- Job: cover a relay's clear roof so that an orange flag beneath it shows only when the relay has operated.
- Datum: the centre of the roof's top face; x forward.
- Seat: a recess 25.3 x 18.7 mm. The roof is 1 mm thick, with 1.75 mm holes at x -1.5, y ±7.4 and free space below them.
- Flag head: under the roof, from y 5.85 to 8.45. At rest it covers x 10.2 to 11.8; operated, x 8.7 to 10.3.
- Lens: part of the roof, 2.8 mm square at x -7.6, y 6.7, and 1.2 mm high. It stays visible.
- Lever housing: rises from the roof forward of x 8.9, from the y-negative edge to y 1.0.
- The plate must not come off in service.
- 500,000 a year.

The plate has to be opaque and stay put. White PA6 V0 gives contrast with the orange flag, and its pegs can be headed with heat, so no glue is needed.

It measures 25 x 18.4 x 1 mm, with 0.15 mm of play all round in the seat. One corner is cut away for the lever housing, and a 3.1 mm square hole clears the lens.

The flag's two positions share hardly any length, so the window must lie between x 8.7 and 10.2. I make it 0.7 mm long, from x 9.1 to 9.8. At rest the flag stays 0.45 mm clear of it; operated, it covers it with about 0.4 mm to spare. The lower 0.6 mm of the plate keeps this narrow slot, and above that it flares to 2.8 x 5 mm, so it can be read at an angle.

Two 1.6 mm pegs pass through the roof and are headed to 2.6 mm beneath it. The mould parts at the plate's underside.

CAD program (build123d, mm):

```python
"""Top plate."""

from math import cos, radians, sin
from build123d import *

PLAY = 0.1  # of mouldings that move in each other
ON_FLOOR, HANGING = (Align.CENTER, Align.CENTER, Align.MIN), (Align.CENTER, Align.CENTER, Align.MAX)
MAGNET_X, CORE_Z = -10.5, 23.3
YOKE_L = 15
YOKE_H = 10
HINGE_X, HINGE_Z, STROKE = MAGNET_X + YOKE_L, CORE_Z + YOKE_H, 2.2
AT_REST = Location((HINGE_X, 0, HINGE_Z), (0, -STROKE, 0))
CARRIER_BOTTOM = -8.4
BLOCK_X = 5.3
LEDGE_T = 1.2
LEDGE_Z = CARRIER_BOTTOM + LEDGE_T
FLAG_Y = 7.3
KNUCKLE_D = 1
FLAG_LEAN = 1.2
FLAG_HEAD_Y, FLAG_HEAD_W, FLAG_HEAD_L, SLIT_W, SLIT_MARGIN = 7.15, 2.6, 1.6, 0.7, 0.45
KNUCKLE = (AT_REST * Pos(BLOCK_X + (KNUCKLE_D + PLAY) / 2, FLAG_Y, LEDGE_Z - LEDGE_T / 2)).position
FLAG_X = KNUCKLE.X
HEIGHT = 36.7
RIM_Z = 6
WALL = 1
PLATE_T = 1
PLATE_L = 25
PLATE_W = 18.4
COAMING_H = 36.1
LENS_AT, LENS_W = (-7.6, 6.7), 2.8
PLATE_PEGS, PLATE_PEG_D, PLATE_HEAD_D, PLATE_HEAD_H = [(-1.5, -7.4), (-1.5, 7.4)], 1.6, 2.6, 0.8
PIVOT_X = 10.8
PIVOT_Y = -2.7
PIVOT_Z = 40.5
LEVER_T = 1.6
HANDLE_TOP = RIM_Z + HEIGHT - PIVOT_Z
LIFT = 105
SLOT_W = LEVER_T + 2 * PLAY
SLOT_X = PIVOT_X - SLOT_W / 2
SLOT_FAR = PIVOT_Y + (HANDLE_TOP - (RIM_Z + COAMING_H - PIVOT_Z) * cos(radians(LIFT))) / sin(radians(LIFT))  # stops the lifted handle


def outline(corners):
    """A face from its corners (u, v, radius)."""
    with BuildSketch() as face:
        Polygon(*[(u, v) for u, v, _ in corners], align=None)
        for u, v, radius in corners:
            if radius:
                fillet(face.vertices().sort_by_distance((u, v, 0))[0], radius)
    return face.sketch


def stake_head(stud_d, head_d, head_h, headed):
    """Diameter and height of a stud's end: its head, or the plain length that the head is formed from."""
    return (head_d, head_h) if headed else (stud_d, head_h * (head_d / stud_d) ** 2)


headed = True

half_l, half_w, corner_x, corner_y = PLATE_L / 2, PLATE_W / 2, SLOT_X - WALL - 0.15, SLOT_FAR + WALL + 0.15
with BuildPart() as plate:
    with BuildSketch():
        add(outline([(-half_l, -half_w, 0.5), (corner_x, -half_w, 0.2), (corner_x, corner_y, 0.8), (half_l, corner_y, 0.2),
                     (half_l, half_w, 0.5), (-half_l, half_w, 0.5)]))
        with Locations(LENS_AT):
            RectangleRounded(LENS_W + 0.3, LENS_W + 0.3, 0.2, mode=Mode.SUBTRACT)
        with Locations((FLAG_X + FLAG_LEAN - FLAG_HEAD_L - SLIT_MARGIN, FLAG_HEAD_Y)):
            slit = Rectangle(SLIT_W, FLAG_HEAD_W, align=(Align.MAX, Align.CENTER), mode=Mode.SUBTRACT)
    extrude(amount=PLATE_T)
    with BuildSketch(Plane.XY.offset(0.6)):  # the flag's window widens upward
        add(slit)
    with BuildSketch(Plane.XY.offset(PLATE_T)):
        with Locations((10.3, 6.2)):
            Rectangle(2.8, 5)
    loft(mode=Mode.SUBTRACT)
    head_d, head_h = stake_head(PLATE_PEG_D, PLATE_HEAD_D, PLATE_HEAD_H, headed)
    with Locations(*[(x, y, -WALL) for x, y in PLATE_PEGS]):  # staked under the roof
        Cylinder(PLATE_PEG_D / 2, WALL, align=ON_FLOOR)
        Cylinder(head_d / 2, head_h, align=HANGING)

result = plate.part
```
